Where a landing leg meets its skid, the drone needs a joint. Both are 20 mm aluminium tubes. The skid runs straight through; the leg meets it square on and must stop 13 mm from the skid's axis. Both are put in for good by our assemblers, who slide the joint along the skid.

A hard landing presses the leg down with 570 N on a tube end of 60 mm². The skid's axis is 23 mm above the ground, and the rubber feet squash by up to 10 mm, so keep within 13 mm below that axis. Wet grass, grit, spray chemicals and washing are normal. We'll need 400 a year and have no money for a mould.

With no mould to pay for, and a shape that is all round walls, I print the tee in PA12 powder and bond both tubes in.

The run is 42 mm long and 25 mm across, so it reaches 12.5 mm below the skid's axis and stays off the ground when the feet are squashed. Its bore is 20.4 mm, which leaves 0.2 mm all round for glue and a wall of 2.3 mm.

The branch ends 42 mm from the skid's axis and is bored down to 13 mm, so it holds 29 mm of leg. Under the leg 2.8 mm of nylon remains above the skid's bore. The tube's end presses on it with 570 / 60 = 9.5 MPa, which PA12 bears, and the skid backs it up.

All three mouths have a 0.5 mm chamfer, so the tubes start easily and do not scrape the glue off.

The model, in build123d:

```python
"""Leg tee."""

from build123d import *

CLEAR = {2.5: 2.9, 3: 3.4, 4: 4.5, 5: 5.5}  # clearance holes, ISO 273
LEAD_IN = 0.5  # at the mouth of each bore that takes a tube or spigot
SIDES = (-1, 1)
GEAR_D = 20
TEE_D, TEE_L, TEE_BRANCH, TEE_STOP, TEE_PLAY = 25, 42, 42, 13, 0.4
BASE = (Align.CENTER, Align.CENTER, Align.MIN)
CUT = Mode.SUBTRACT


def facing(origin, z_dir, x_dir=None):
    return Location(Plane(origin, x_dir=x_dir, z_dir=z_dir))


def turned(outline):
    """A body of revolution about Z from its half section (r, z)."""
    return Solid.revolve(Face(Wire.make_polygon([(r, 0, z) for r, z in outline])), 360, Axis.Z)


def lead_in(d, size=LEAD_IN):
    """The cone that chamfers the mouth of a bore, which runs down from z = 0."""
    return turned([(0, 0), (d / 2 + size, 0), (d / 2 - 1, -size - 1), (0, -size - 1)])


bolted = False

r, bore = TEE_D / 2, (GEAR_D + TEE_PLAY) / 2
with BuildPart() as tee:
    Cylinder(r, TEE_L, rotation=(90, 0, 0))
    chamfer(tee.edges().filter_by(GeomType.CIRCLE), 0.8)
    add(turned([(0, 0), (r - 0.3, 0), (r - 0.3, TEE_BRANCH - 3), (r - 0.9, TEE_BRANCH), (0, TEE_BRANCH)]))
    Cylinder(bore, TEE_L, rotation=(90, 0, 0), mode=CUT)
    with Locations((0, 0, TEE_STOP)):
        Cylinder(bore, TEE_BRANCH, align=BASE, mode=CUT)
    with Locations(*[facing((0, s * TEE_L / 2, 0), (0, s, 0)) for s in SIDES], (0, 0, TEE_BRANCH)):
        add(lead_in(2 * bore), mode=CUT)
    if bolted:
        Cylinder(CLEAR[3] / 2, TEE_D + 1, rotation=(0, 90, 0), mode=CUT)
        with Locations(*[facing((s * (r - 0.5), 0, 0), (s, 0, 0)) for s in SIDES]):
            Cylinder(4, 2, align=BASE, mode=CUT)

result = tee.part
```
